In the hinge of a folding drone arm, a flat washer with teeth must be pushed up into the arm so that it clicks at both ends of its swing. The spring for this lies on the hinge's floor, which is the datum, centred on the axis. A 5 mm round boss passes through its middle. The washer, 8.8 mm across with a 5.2 mm bore, has its underside 0.8 mm above the floor at rest and 0.4 mm when the teeth pass. It needs about 3 N at rest and 7 N passing, for 1,000 folds. The room is 9.1 mm round, with two opposite slots 2.46 mm wide that make it 13.2 mm long. With four hinges an aircraft, 400,000 are used a year.

A coil has no room in 0.8 mm, so I use a bowed leaf with a hole for the boss. Hard 301 stainless strip, 0.2 mm thick, is pierced and blanked, then bowed.

The leaf is 12.8 mm long, so its 2.4 mm tabs can slide in the slots as it flattens. At the crown 3.6 mm of width remains beside the hole. The rate 48EI/L³ is then about 10 N/mm. The shape here is the fitted one, with a 0.6 mm crown; free, the crown is 0.9 mm. That gives 3.1 N at rest and 7.3 N when pressed 0.4 mm further.

The bow is one even arc over 10 mm, not a fold, and the hole is a slot 6.8 x 5.2 mm, which spreads the bending. Pressed quite flat from its free radius of 22 mm, the steel sees 190,000 x 0.2 / (2 x 22), about 860 MPa. Hard strip springs back from that.

The part in CadQuery (millimetres):

```python
"""Click spring. An evenly bowed washer, its ends free to slide, so that it can be pressed flat without a set. The slot spreads the bending."""

import math
import cadquery as cq

WASHER_D = 8.8
WASHER_BORE = 5.2
TAB_W = 2.4
SPRING_T = 0.2
SPRING_L = 12.8
SPRING_SLOT = 6.8
SPRING_CROWN = 0.6
SPRING_BOW = 10


def tabbed_disc(length):
    tab = cq.Workplane("XY").box(length, TAB_W, 4).edges("|Z").fillet(0.3)
    disc = cq.Workplane("XY").circle(WASHER_D / 2).extrude(2, both=True).union(tab)
    return disc.edges("|Z").filter(lambda e: abs(e.Center().x) < WASHER_D / 2).fillet(0.3)


def spring_bow(crown):
    """The lean of the click spring's straight ends, in radians, and the radius of the arc between them."""
    lean = math.atan(crown / (SPRING_L / 2 - SPRING_BOW / 4))
    return lean, SPRING_BOW / 2 / math.sin(lean)


lean, radius = spring_bow(SPRING_CROWN)
end, rise = SPRING_L / 2 + 1, math.tan(lean)
bend = SPRING_BOW / 2
shoulder = rise * (SPRING_L / 2 - bend)
top = rise * SPRING_L / 2 - radius * (1 / math.cos(lean) - 1)

bow = (
    cq.Workplane("XZ")
    .moveTo(-end, -rise)
    .lineTo(-bend, shoulder)
    .threePointArc((0, top), (bend, shoulder))
    .lineTo(end, -rise)
    .lineTo(end, -rise + SPRING_T)
    .lineTo(bend, shoulder + SPRING_T)
    .threePointArc((0, top + SPRING_T), (-bend, shoulder + SPRING_T))
    .lineTo(-end, -rise + SPRING_T)
    .close()
    .extrude(WASHER_D, both=True)
)

slot = cq.Workplane("XY").slot2D(SPRING_SLOT, WASHER_BORE).extrude(3, both=True)

result = tabbed_disc(SPRING_L).cut(slot).intersect(bow)
```
